A control cabinet's door is held shut by a quarter-turn latch, and this part is the tongue that the latch turns behind the frame. Measured from the latch's axis and inward from the door's outer face, the handle ends in an 8 mm square shank that starts at 12.5 deep, is 2.9 long and has an M5 thread in its end; the frame's stop plate begins 35 to the side, runs on to 71, and has its back at 12 deep. Turned by 90°, the tongue must clear the stop plate. Somebody may tug at the shut door with 100 N. One per truck makes 200 a year.

The shank is 2.9 long, so 4 mm sheet lets the M5 screw clamp the tongue and not the shank. That leaves 0.5 mm between tongue and stop plate: it slips in without force, and the door hardly rattles.

Rolled 3 mm sheet may be up to 0.2 thin, and under 2.9 the screw would clamp the shank and leave the tongue loose. 4 mm sheet may be 0.3 thin and still stands 0.8 over the shank. The screw's button head is 9.5 wide and laps the 8.2 hole by only 0.65 on each side, so a large M5 washer, 15 wide and 1.2 thick, goes under it and laps the hole by 3.4. An M5x10 screw then still has 7.7 mm of thread in the handle.

It reaches 62 mm from the axis, so it laps 27 mm over the stop plate. The other end is only 11 long and the width is 22; turned by 90°, the tongue stays 24 mm clear of the plate.

A tug of 100 N bears on the stop plate's near edge. Beside the square hole, 31 mm away, 13.8 mm of width remains, which sees 3.1 N·m / 36.8 mm³ = 84 MPa. S235 takes that.

The hole is 8.2 square for an easy fit. The laser cuts hole and outline in one go, with R6 corners so that the end doesn't snag cables, and the part is zinc-plated.

CAD program (CadQuery, mm):

```python
"""Latch cam. The origin is on the latch's axis, at the tongue's outer face, 12.5 inward from the door's; y runs inward, and the tongue points to -x."""

import cadquery as cq

CAM_T = 4  # stands over the handle's 2.9 long shank even in thin sheet, so that screw and large washer clamp the tongue
CAM_REACH = 62

part = (
    cq.Workplane("XZ")
    .center((11 - CAM_REACH) / 2, 0)
    .rect(CAM_REACH + 11, 22)
    .extrude(-CAM_T)
    .edges("|Y")
    .fillet(6)
    .cut(cq.Workplane("XZ").rect(8.2, 8.2).extrude(-CAM_T))
)

result = part
```
